A saw's riving knife, 2.5 mm thick, has to be gripped against a flat steel seat 36 mm wide and 56 mm high, yet lift out once a single bolt is loosened. The M10 bolt, with a head 16 mm across flats, stands 21 mm below the seat's top edge, and a 10 mm dowel stands 20 mm below the bolt and passes through the knife; both lie in a 10.3 mm wide slot in the knife, which is open at the bottom and ends 5 mm above the bolt's axis. Tightened to 30 N m, the bolt presses with 30 / (0.2 × 0.010) = 15 kN, the blade's teeth pass 22 mm in front of its axis, and 600 are needed a year for work in wood dust.

Under the bolt's head alone the knife would be held by two strips less than 3 mm wide, because the slot takes 10.3 mm of the head's 16 mm. A plate between them spreads the grip.

I make it 30 mm wide, so nearly 10 mm bears on the knife at either side of the slot, and its front edge stays 7 mm from the teeth. It is 56 mm high. It reaches 22 mm above the bolt, where the last 17 mm press on unslotted knife, and 14 mm below the dowel.

Both holes are 10.5 mm. The dowel in the lower one stops the plate from turning with the bolt, so its corner cannot swing towards the blade.

The plate is flat, so I cut it by laser from 5 mm mild steel. Corners have a 4 mm radius, and zinc plating keeps rust off a piece that is handled at knife changes.

CAD program (CadQuery, mm):

```python
"""Knife clamp."""

import cadquery as cq

LINK_T = 5
KNIFE_BOLT = (-189, -76)
KNIFE_DOWEL = (-189, -96)


def make_knife_clamp():
    return (
        cq.Workplane("XY")
        .center(0, -6)
        .rect(30, 56)
        .extrude(LINK_T)
        .edges("|Z")
        .fillet(4)
        .cut(
            cq.Workplane("XY")
            .pushPoints([(0, 0), (0, KNIFE_DOWEL[1] - KNIFE_BOLT[1])])
            .circle(10.5 / 2)
            .extrude(LINK_T)
        )
    )


result = make_knife_clamp()
```
